This sheet builds the core that carries a servo motor's ring magnet. Fifty make the 25 mm stack, pressed in one stroke on a lightly knurled shaft seat, 16 across. Pressing swells the stack by up to 0.06 a side.

The magnet is a brittle sintered ring with a 25.2 bore, magnetised to ten poles, and it is glued on after the core is on the shaft, with epoxy cured at 120 °C. It must never be stretched by the core. The core also closes the magnetic path between neighbouring poles. Peak torque is 1.9 N m, speed up to 5,000 rpm. Yearly need: 6,000,000 sheets.

The magnet's bore and the swelling decide the outside diameter. At 25.0 the sheet leaves 0.1 a side; after pressing at least 0.04 remains for glue. In the curing oven, 100 K warmer, the core grows by another 12.5 x 0.000012 x 100 = 0.015 a side, which still leaves over 0.02, so the ring is not forced open. The glue sets at that heat, so a core that runs cooler does not stretch the ring later. Strength is no issue: 1.9 N m at radius 12.5 is 152 N over about 1,950 mm² of joint, under 0.1 MPa.

Ten notches, 1.2 wide and 0.4 deep, hold a reserve of glue. Under them the ring is still 4.1 thick. Half a pole spans π x 25.2 / 20 = 4.0 mm of the magnet's bore, so the flux has about as much steel as it needs on its way to the next pole.

The material is 0.5 electrical steel with bonding varnish, baked into one pack. Bore and outline are cut in one stroke of a compound die, which keeps them concentric.

The part in build123d (millimetres):

```python
"""Rotor lamination."""

from build123d import *

SHEET = 0.5
POLES, ROTOR_BORE, GLUE_NOTCH = 10, 16, (1.2, 0.4)
MAGNET_BORE = 25.2
GLUE_LINE = 0.1  # leaves the core room to grow on the shaft's knurl and in the curing oven
ROTOR_CORE_D = MAGNET_BORE - 2 * GLUE_LINE

with BuildPart() as lamination:
    with BuildSketch():
        Circle(ROTOR_CORE_D / 2)
        with PolarLocations(ROTOR_CORE_D / 2, POLES):
            Rectangle(2 * GLUE_NOTCH[1], GLUE_NOTCH[0], mode=Mode.SUBTRACT)
        Circle(ROTOR_BORE / 2, mode=Mode.SUBTRACT)
    extrude(amount=SHEET)

result = lamination.part
```
